Each small road wheel inside a robot's track turns on a fixed axle that stands out from one side of a 5 mm aluminium plate. The plate has a 10.3 mm hole for it, and there is free room behind. Measured from the plate's outer face, the wheel's two bearings (12 × 24 × 6 mm) begin at 12 mm and end at 88 mm. Their inner rings are 15.8 mm across outside. The wheel must float 0.5 mm endways and come off outward with hand tools, through an 18 mm opening in its outer end. In the worst case one wheel carries a whole side of the machine, 200 N at 51 mm from the plate. Water and grit reach everything. The robots use 1,600 of these a year.

The axle is a cantilever that always gets wet, so I turn it from 303 stainless, which cuts freely and needs only passivating.

The journal is 11.98 mm, so the bearings push on by hand. Its root is 39 mm from the load: 200 N gives 7.8 N m there, or 46 MPa.

A 20 mm collar, 10 long, sits on the plate, and an M10 tail 21 mm long goes through for a washer and lock nut. The 10.2 N m at the plate tries to tip the collar about its flats, 8.5 mm from the axis. That asks about 1.2 kN of the nut, or 25 MPa in the 7.8 mm thread relief. Two flats, 17 apart, take a spanner.

A 15 mm shoulder ends at 12 mm and touches only the bearing's inner ring. The journal ends at 88.5 mm, which sets the 0.5 mm float, and an M5 thread in its end holds a retaining washer.

The part in CadQuery (millimetres):

```python
"""Wheel axle."""

import cadquery as cq

SIDES = (-1, 1)
BOX_X = 214
TRACK_X = 270
WHEEL_W = 78
WHEEL_X = TRACK_X - WHEEL_W / 2
PLATE_T = 5
PLATE_X = BOX_X + PLATE_T
AXLE_COLLAR, AXLE_TAIL, ROAD_SEAT = 10, 21, (20, 17)  # the seat gives a collar's diameter and flats
B6901 = (12, 24, 6, 15.8)
WHEEL_LIP = 2
WHEEL_SLEEVE_L = WHEEL_W - WHEEL_LIP
WHEEL_FLOAT = 0.5
SLIP = 0.02  # off a journal that is pushed in by hand

BREAK = 0.5  # lead-in chamfer


def stepped(start, *steps, lead=BREAK):
    """The outline of cylinders (diameter, up to), with a lead-in at both ends."""
    points, z = [], start
    for d, end in steps:
        points += [(d / 2, z), (d / 2, end)]
        z = end
    (r0, z0), (r1, z1) = points[0], points[-1]
    return [(r0 - lead, z0), (r0, z0 + lead), *points[1:-1], (r1, z1 - lead), (r1 - lead, z1)]


AXLE_L, END_TAP, AXLE_RELIEF = WHEEL_X + WHEEL_SLEEVE_L + WHEEL_FLOAT - PLATE_X, 12, (-4, -1.5)


def stub_axle(collar, flats):
    outside = stepped(
        -AXLE_TAIL,
        (10, AXLE_RELIEF[0]),
        (7.8, AXLE_RELIEF[1]),
        (10, 0),
        (collar, AXLE_COLLAR),
        (15, WHEEL_X - PLATE_X),
        (B6901[0] - SLIP, AXLE_L),
    )
    axle = (
        cq.Workplane("XZ")
        .polyline([(0, -AXLE_TAIL), *outside, (0, AXLE_L)])
        .close()
        .revolve(360, (0, 0), (0, 1))
    )
    # spanner flats
    spanner = (
        cq.Workplane("XY")
        .pushPoints([(s * (flats / 2 + 5), 0) for s in SIDES])
        .box(10, collar, AXLE_COLLAR, centered=(True, True, False))
    )
    return (
        axle.cut(spanner)
        .faces(">Z")
        .workplane(origin=(0, 0, AXLE_L))
        .cboreHole(4.2, 5, END_TAP, END_TAP + 2.5)
    )


result = stub_axle(*ROAD_SEAT)
```
